- Stiffens the corner where a furnace door's swinging arm meets its upright hinge post, above and below the arm.
- Post: pipe 168 outside, 11 wall, straight for 475 above and below the arm's centreline.
- Arm: box section 125 wide and 300 high, running level from the post to a knee 529 from the post's axis.
- The door's weight bends this corner with 5.5 kN·m in the arm's upright plane, and twists the arm with 6.9.
- At the end of the swing, the lower one is struck square on its side by a rubber buffer 50 across. The blow is centred 120 from the post's axis and 205 below the arm's underside, and reaches 6.5 kN.
- 24 a year; indoors.

A flat triangle on the arm's centreline does this. Its upright edge is 265 long, so with one above and one below, the bending can spread over 830 mm of post instead of the arm's own 300. The twist I leave to the closed box. The long edge runs 420 along the arm and stops short of the knee. Its tip is 15 high, not a point, which gives the weld something to end on.

The buffer decides the thickness. It pushes 36 mm out from the post's face: 6500 × 36 = 234 N·m. Even if only 120 mm of the upright edge takes that, 16 mm of plate sees 46 MPa. The edge farthest from the arm stays level for 70 mm before it slopes, so the whole buffer lands on plate.

Mild steel is enough. Laser cutting gives the outline with no further work, and the same piece serves above and below.

The model, in OpenSCAD:

```openscad
// Arm gusset.

$fn = 96;

w0 = -8;
w1 = 8;

// Extrudes an outline from w0 to w1 along the normal of the XZ plane, -y.
module plate(points, w0, w1) {
    rotate([90, 0, 0])
        translate([0, 0, w0])
            linear_extrude(height = w1 - w0)
                polygon(points);
}

plate([[0, 0], [420, 0], [420, 15], [70, 265], [0, 265]], w0, w1);
```
